We need the last wheel and output shaft of a micro servo. Heights are from the thrust face under it, in mm.
- Driver at 6.0 centres: 8 teeth, module 0.35, 28°, shift 0.35, 3.66 over the tips, from -0.25 to 4.3. The step is 26:8, backlash 0.02.
- Bearing collar above: bore 4.98, outside 7.3, from 4.9 to 6.25. The roof round it is at 5.35; inside radius 4.95.
- Two fixed ribs, radius 3.05 outward, from 4.25 to the roof, have stop faces 52° either side of the driver's direction. Travel must end 98° from neutral.
- A 1.2 sensor shaft enters from below and turns with it, without play. From 2.05 to its end at 3.75 it has a flat 0.35 from the axis, which faces the driver at neutral. It must bear no end load, but it is the wheel's lower bearing: it runs in a fixed 1.23 bore from -5.1 to -3.3.
- Standard 21-tooth horn spline, 4.8 across, ends at 9.45; a 2 × 5 tapping screw holds the horn, with 0.9 of horn under its head.
- 0.19 N m at stall; 5 N sideways and 30 N down at the tip.

Wheel, journal, stop and spline share one axis and one torque, so they are one piece, moulded in acetal, which runs dry or greased in a plastic collar.

The wheel's face is 4.05 mm: at stall it carries 41 N. A 4.9 mm journal gives 0.08 mm of play in the collar, and a 5.9 mm shoulder stops it from below. The collar is too short to keep the wheel upright alone; the sensor shaft in its bore does that from below.

The stop lug stands on the wheel opposite the driver and is 60° wide, so its edges travel 98° to the ribs. It is stepped, to pass under the collar and rise beside it. That gives 1.5 mm² of contact and 32 MPa at stall.

The shaft's D socket is slightly tight, with its flat 0.32 mm from the axis, but 4.0 mm deep. The shaft's end has 0.3 mm of air as drawn, and still 0.25 mm when the hub's face rests on the thrust face and takes a push.

A ring 2.4 mm deep is cored out below to thin the thick middle. The screw's pilot is 1.6 mm wide and 4.6 mm deep.

CAD program (CadQuery, mm):

```python
"""Output gear. z = 0 is its underside, drawn 0.05 above the thrust face; the driver lies toward +x.
Constants that end in _Z are heights in the servo, where this underside is at 20.6."""

import math
import cadquery as cq


class Stage:
    def __init__(self, pinion, wheel, module, angle, centres, shift, pinion_tip_d, wheel_tip_d, backlash):
        self.pinion, self.wheel, self.module, self.angle = pinion, wheel, module, angle
        self.centres, self.shift, self.backlash = centres, shift, backlash
        self.pinion_tip_d, self.wheel_tip_d = pinion_tip_d, wheel_tip_d


TOWER_WALL = 0.9
TOWER_Z = 26.8
ROOF_Z = TOWER_Z - TOWER_WALL
END_FLOAT = 0.15
PRESS, SHAFT_PRESS = 0.03, 0.01  # interference on the sensor shaft's flat, and on its diameter
LEAD_IN = 0.2  # chamfer at the mouths of seats
CENTRES = 6.0
STAGES = [
    Stage(9, 47, 0.2, 20, 5.6, 0.5, 2.36, 9.6, 0.05),
    Stage(7, 28, 0.35, 28, CENTRES, 0.55, 3.38, 9.96, 0.05),
    Stage(7, 27, 0.35, 27, CENTRES, 0.55, 3.4, 10.0, 0.03),
    Stage(8, 26, 0.35, 28, CENTRES, 0.35, 3.66, 9.7, 0.02),
]
TIP_CLEARANCE = 0.06
GEAR_Z = [16.1, 17.3, 18.55, 20.6]  # undersides of gears 1, 2, 3 and the output gear; with all end float taken up the wheels stay 0.15 apart
FACE_W = [0.9, 0.9, 1.75, 4.05]
THRUST_GAP = END_FLOAT / 3  # under, between and over the two gears of each axis
BORE_CHAMFER = 0.1
GATE_RING_D, GATES, WELL_D, WELL_DEPTH, PIP_D, PIP_H = 6.7, 3, 1.0, 0.25, 0.45, 0.15  # pin gates under each wheel
SPLINE_TEETH, SPLINE_D, SPLINE_ROOT_D, SPLINE_LAND = 21, 4.8, 4.3, 0.2  # land: share of the pitch
TIP_Z, TIP_CHAMFER = 30.0, 0.35
JOURNAL_D = 4.9
COLLAR_D, COLLAR_Z = 7.3, 25.45
THRUST_D = 5.9
HORN_PILOT_D, HORN_PILOT_DEPTH = 1.6, 4.6
SOCKET_DEPTH, SOCKET_ROUND_L, SHAFT_FLAT = 4.0, 2.0, 0.35  # D socket for the potentiometer shaft
SOCKET_SPARE = 0.3  # over the shaft's end and its step, so that a push on the spline reaches neither
CORING_D, CORING_HUB_D, CORING_DEPTH = 5.2, 3.2, 2.4
LUG_GAP = 0.1
LUG_ANGLE = 60
POT_SHAFT_D = 1.2


def level(z):
    return cq.Workplane("XY", origin=(0, 0, z))


def polar(r, degrees):
    return r * math.cos(math.radians(degrees)), r * math.sin(math.radians(degrees))


def sector(z, inner, outer, start, sweep):
    centre, up = cq.Vector(0, 0, z), cq.Vector(0, 0, 1)
    arcs = [cq.Edge.makeCircle(r, centre, up, start, start + sweep) for r in (inner, outer)]
    sides = [
        cq.Edge.makeLine(arcs[0].startPoint(), arcs[1].startPoint()),
        cq.Edge.makeLine(arcs[0].endPoint(), arcs[1].endPoint()),
    ]
    ring = cq.Wire.assembleEdges([sides[0], arcs[1], sides[1], arcs[0]])
    return level(z).newObject([ring]).toPending()


def tip_radius(stage, wheel):
    return (stage.wheel_tip_d if wheel else stage.pinion_tip_d) / 2


def involute(angle):
    return math.tan(angle) - angle


def gear_outline(z, stage, wheel):
    """Involute teeth; each root is one arc, tangent to both flanks. The first tooth stands on +x."""
    count, both, pressure = stage.wheel if wheel else stage.pinion, stage.pinion + stage.wheel, math.radians(stage.angle)
    pitch, base = 360 / count, stage.module * count / 2 * math.cos(pressure)
    tip, root = tip_radius(stage, wheel), stage.centres - tip_radius(stage, not wheel) - TIP_CLEARANCE

    # Tooth thickness on the base circle, in base modules
    thickness = math.pi / 2 + 2 * stage.shift * math.tan(pressure) + stage.pinion * involute(pressure)
    if wheel:
        working = math.acos(stage.module * both / 2 * math.cos(pressure) / stage.centres)
        thickness = math.pi + both * (involute(working) - stage.backlash / (2 * stage.centres)) - thickness

    def half_width(r):
        return math.degrees(thickness / count - involute(math.acos(min(base / r, 1))))

    # The root arc ends at the flank's foot: on the radial part inside the base circle, or else on the involute
    gap = math.radians(pitch / 2 - half_width(base))
    foot = root * math.cos(gap) / (1 - math.sin(gap))
    if foot > base:
        root_r = 0
        for _ in range(20):
            root_r = base * math.radians(pitch / 2 - half_width(root + root_r))
        foot = math.hypot(base, math.sqrt((root + root_r) ** 2 - base ** 2) - root_r)

    start = max(base, foot)
    flank = [start + (tip - start) * share for share in (0, 0.1, 0.35, 0.65, 1)]
    teeth = level(z).moveTo(*polar(foot, -half_width(foot)))
    for middle in (k * pitch for k in range(count)):
        rising = [polar(r, middle - half_width(r)) for r in flank]
        falling = [polar(r, middle + half_width(r)) for r in reversed(flank)]
        if foot < start:
            teeth = teeth.lineTo(*rising[0])
        teeth = (
            teeth.spline(rising[1:], includeCurrent=True)
            .threePointArc(polar(tip, middle), falling[0])
            .spline(falling[1:], includeCurrent=True)
        )
        if foot < start:
            teeth = teeth.lineTo(*polar(foot, middle + half_width(foot)))
        teeth = teeth.threePointArc(polar(root, middle + pitch / 2), polar(foot, middle + pitch - half_width(foot)))
    return teeth.close()


def spline_outline(z):
    pitch, land = 360 / SPLINE_TEETH, SPLINE_LAND / 2
    tooth = [(SPLINE_D, -land), (SPLINE_D, land), (SPLINE_ROOT_D, 0.5 - land), (SPLINE_ROOT_D, 0.5 + land)]
    return level(z).polyline([polar(d / 2, (k + share) * pitch) for k in range(SPLINE_TEETH) for d, share in tooth]).close()


def flatted(z, d, flat):
    """A shaft's section with one flat, which faces +x at that distance from the axis."""
    half = math.sqrt((d / 2) ** 2 - flat ** 2)
    return level(z).moveTo(flat, half).threePointArc((-d / 2, 0), (flat, -half)).close()


def gate_wells():
    """Sunk in the underside of a wheel, so that what is left of each torn gate stays below the running face."""
    pips = level(WELL_DEPTH - PIP_H).polarArray(GATE_RING_D / 2, 0, 360, GATES).circle(PIP_D / 2).extrude(PIP_H)
    return level(0).polarArray(GATE_RING_D / 2, 0, 360, GATES).circle(WELL_D / 2).extrude(WELL_DEPTH).cut(pips)


face, shoulder, height = FACE_W[3], TOWER_Z - GEAR_Z[3], TIP_Z - GEAR_Z[3]
thrust = COLLAR_Z - THRUST_GAP - GEAR_Z[3]
tip_chamfer = (
    cq.Workplane("XZ")
    .polyline([
        (SPLINE_D / 2 - TIP_CHAMFER, height),
        (SPLINE_D / 2 + TIP_CHAMFER, height - 2 * TIP_CHAMFER),
        (SPLINE_D / 2 + TIP_CHAMFER, height),
    ])
    .close()
    .revolve(360, (0, 0), (0, 1))
)
gear = (
    spline_outline(shoulder)
    .extrude(height - shoulder)
    .cut(tip_chamfer)
    .union(level(0).circle(JOURNAL_D / 2).extrude(shoulder))
    .union(level(0).circle(THRUST_D / 2).extrude(thrust))
    .union(gear_outline(0, STAGES[3], True).extrude(face))
    .cut(gate_wells())
)

# Stop lug, opposite the mesh: under the collar from the journal outward, and outside it up to the roof
for inner, top in ((JOURNAL_D / 2, thrust), (COLLAR_D / 2 + LUG_GAP, ROOF_Z - END_FLOAT - GEAR_Z[3])):
    gear = gear.union(sector(face, inner, tip_radius(STAGES[3], True), 180 - LUG_ANGLE / 2, LUG_ANGLE).extrude(top - face))

# Coring and D socket below, pilot for the horn screw above. The socket's flat stands proud, so the shaft has no play in it.
socket_d = POT_SHAFT_D - SHAFT_PRESS
gear = (
    gear.cut(level(0).circle(CORING_D / 2).circle(CORING_HUB_D / 2).extrude(CORING_DEPTH))
    .cut(flatted(0, socket_d, SHAFT_FLAT - PRESS).extrude(SOCKET_DEPTH))
    .cut(level(0).circle(socket_d / 2).extrude(SOCKET_ROUND_L + SOCKET_SPARE))
    .cut(cq.Workplane(obj=cq.Solid.makeCone(socket_d / 2 + BORE_CHAMFER, socket_d / 2, LEAD_IN)))
    .cut(level(height).circle(HORN_PILOT_D / 2).extrude(-HORN_PILOT_DEPTH))
    .cut(cq.Workplane(obj=cq.Solid.makeCone(HORN_PILOT_D / 2, HORN_PILOT_D / 2 + LEAD_IN, LEAD_IN, pnt=cq.Vector(0, 0, height - LEAD_IN))))
)

result = gear
```
